- Carries the setting spring of an air regulator and passes its force to a rubber diaphragm below. Heights count from the face on the diaphragm.
- Spring: 29 mm outside, 19 mm inside, ground end, up to 1,590 N. It must stay centred.
- Below: a support disc of 14.4 mm radius under the diaphragm. The disc's 16 mm collar comes up through the centre.
- The diaphragm has a fold whose inner flank starts at 16.6 mm radius and rises outward at 30° from vertical. No sharp edge may touch it.
- Above: stop ribs from 17.7 to 20.8 mm radius, undersides at 6.2 mm; the plate must meet them after 1 mm of lift, with up to 1,500 N.
- Moist air with traces of oil, 5 to 50 °C.
- 60,000 a year.

A shallow dish does all three jobs: it seats the spring, backs the fold and reaches the stop. It is stamped from 1.5 mm DC01 sheet, which draws easily. Tumbling rounds the edges next to the rubber, and zinc protects against the moist air.

The flat floor inside ends at about 14.6 mm radius, where the corner rounds upward, so the 14.5 mm spring centres itself. The support disc lies under the same ring, so the spring's force passes through without bending the plate.

The wall flares at 30° from vertical, parallel to the diaphragm's flank. It ends 5.2 mm up at 19.3 mm radius, which leaves the 1 mm of lift under the ribs and 1.5 mm to the bore around them. The 16.2 mm centre hole clears the collar by 0.1 mm all round.

The model, in CadQuery:

```python
"""Spring plate. Its corner centres the setting spring, and its rim meets the stop ribs when the diaphragm lifts."""

from math import radians, tan
import cadquery as cq

PLAY = 0.2
PLATE_T = 1.5
STUD_D = 16
DISH_R = 16.3
DISH_H = 5.2
DISH_FLARE = 30


def lean(length, angle):
    return length * tan(radians(angle))


def dish(inset, height):
    """All that lies inside the spring plate's outer face, less an inset."""
    corner = DISH_R - lean(inset, 45 - DISH_FLARE / 2)
    return (
        cq.Workplane("XZ")
        .polyline([(0, inset), (corner, inset), (corner + lean(height - inset, DISH_FLARE), height), (0, height)])
        .close()
        .revolve(360, (0, 0, 0), (0, 1, 0))
        .faces("<Z")
        .edges()
        .fillet(2 * PLATE_T - inset)
    )


plate = (
    dish(0, DISH_H)
    .cut(dish(PLATE_T, DISH_H))
    .faces("<Z")
    .workplane(origin=(0, 0, 0))
    .hole(STUD_D + PLAY)
)

result = plate
```
